This gear swings a robot's whole arm at the shoulder, through 180°. The arm's cables run through its middle.

Datum: the face of the shoulder bearing's inner ring; distances count away from the bearing.
- The ring is 30 mm in bore and 34.2 mm outside. It must centre the gear.
- Behind it, a hub that starts 2.2 mm inside the ring has ten holes on a 24 mm circle, 36° apart from 18°: four for 3 mm spring pins, at 18, 162, 198 and 342°, and six M3 threads.
- The driving pinion has 16 teeth, module 1, 20°, profile shift +0.2. Its axis is 32 mm away and its teeth lie 2 to 10 mm from the datum.
- A plastic sensor gear of 32 teeth runs on the same teeth, 40 mm away.
- Torque: 21.3 N m at stall.
- Cable plugs 15.5 mm across their corners must pass.
- 20 a year.

A centre distance of 32 mm with a 16-tooth pinion gives 48 teeth. Their profile shift is −0.2, which balances the pinion's.

At stall the teeth carry 21.3 / 0.024 = 890 N on an 8 mm face, so the wheel is 42CrMo4, turned, hobbed and hardened.

The bore is 17 mm, chamfered at the toothed face, and passes the plugs one at a time. A hub of 34.2 mm bears on the inner ring only, so the shields stay free. Beyond it a ground spigot, 30 mm across, enters the ring by 2 mm and centres the wheel. It stops 0.2 mm short of the hub, so the screws clamp wheel and hub on the ring and not on each other.

Four pins take the torque: 21.3 / 0.012 / 4 = 440 N each. The six screws, in 3.2 mm holes, only clamp. The screw holes leave 1.9 mm of steel to the bore and 1.4 mm to the spigot's outside. Where hub meets teeth the corner is eased by 1 mm, so that it doesn't crack in the quench.

The part in CadQuery (millimetres):

```python
"""Hollow wheel. z = 0 is the toothed face, and z runs toward the bearing, whose inner ring's face is at z = 10."""

import math
import cadquery as cq

LEAD_IN = 0.5
SMALL_PIN = 3
BEARINGS = {"608": (8, 12.5, 22, 7), "6800": (10, 12.9, 19, 5), "6900": (10, 13.8, 22, 6), "6902": (15, 19.2, 28, 7),
            "6805": (25, 28.8, 37, 7), "6806": (30, 34.2, 42, 7)}  # ball bearings: bore, inner ring, outside, width
B6806 = BEARINGS["6806"]
MODULE, GEAR_W, BACKLASH = 1, 8, 0.05  # off each gear
PAIRS = {"Leg": (15, 48, 0.3), "Shoulder": (16, 47, 0.2), "Elbow": (18, 45, 0)}  # pinion, wheel, profile shift
DISC_IN = 150
HUB_BORE = 17
HUB_PCD = 24
HUB_CLEAR = 3.2
WHEEL_SPIGOT = 2
PITCH_WHEEL = 48
PITCH_GEARS = 140


def polar(radius, angles):
    return [(radius * math.cos(math.radians(a)), radius * math.sin(math.radians(a))) for a in angles]


def turned(outline):
    """An outline of (radius, z) revolved about z."""
    return cq.Workplane("XZ").polyline(outline).close().revolve(360, (0, 0, 0), (0, 1, 0))


def gear_outline(teeth, shift=0, backlash=BACKLASH, module=MODULE):
    """Involute teeth at 20 degrees, one of them on +x."""
    pressure, pitch = math.radians(20), module * teeth / 2
    base, tip, root = pitch * math.cos(pressure), pitch + module * (1 + shift), pitch - module * (1.25 - shift)
    involute = lambda a: math.tan(a) - a
    thick = module * (math.pi / 2 + 2 * shift * math.tan(pressure)) - backlash
    half = lambda r: thick / (2 * pitch) + involute(pressure) - involute(math.acos(min(base / r, 1)))
    low, step = max(base, root + 0.3), 2 * math.pi / teeth
    mid = (low + tip) / 2
    foot = min(half(low) + 0.15 / root, 0.46 * step)
    at = lambda r, a: (r * math.cos(a), r * math.sin(a))
    outline = cq.Workplane("XY").moveTo(*at(root, -foot))
    for k in range(teeth):
        a = k * step
        outline = (
            outline.lineTo(*at(low, a - half(low)))
            .threePointArc(at(mid, a - half(mid)), at(tip, a - half(tip)))
            .threePointArc(at(tip, a), at(tip, a + half(tip)))
            .threePointArc(at(mid, a + half(mid)), at(low, a + half(low)))
            .lineTo(*at(root, a + foot))
        )
        if k < teeth - 1:
            outline = outline.lineTo(*at(root, a + step - foot))
    return outline.close()


HUB_SCREWS, HUB_PINS = polar(HUB_PCD / 2, (54, 90, 126, 234, 270, 306)), polar(HUB_PCD / 2, (18, 162, 198, 342))
PITCH_SHIFT = PAIRS["Shoulder"][2]
HOLLOW_FACE = DISC_IN - PITCH_GEARS  # bears on the inner ring; the spigot beyond it centres the wheel in that ring
HOLLOW_HUB = [(B6806[0] / 2 - LEAD_IN, HOLLOW_FACE + WHEEL_SPIGOT), (B6806[0] / 2, HOLLOW_FACE + WHEEL_SPIGOT - LEAD_IN), (B6806[0] / 2, HOLLOW_FACE),
              (B6806[1] / 2, HOLLOW_FACE), (B6806[1] / 2, GEAR_W + 1), (B6806[1] / 2 + 1, GEAR_W)]  # eased for the quench


def make_hollow_wheel():
    high = HOLLOW_HUB[0][1]
    return (
        gear_outline(PITCH_WHEEL, -PITCH_SHIFT)
        .extrude(GEAR_W)
        .union(turned([(0, high), *HOLLOW_HUB, (0, GEAR_W)]))
        .faces("<Z")
        .workplane(origin=(0, 0, 0))
        .cskHole(HUB_BORE, HUB_BORE + 2 * LEAD_IN, 90)
        .pushPoints(HUB_SCREWS)
        .hole(HUB_CLEAR)
        .pushPoints(HUB_PINS)
        .hole(SMALL_PIN)
    )


result = make_hollow_wheel()
```
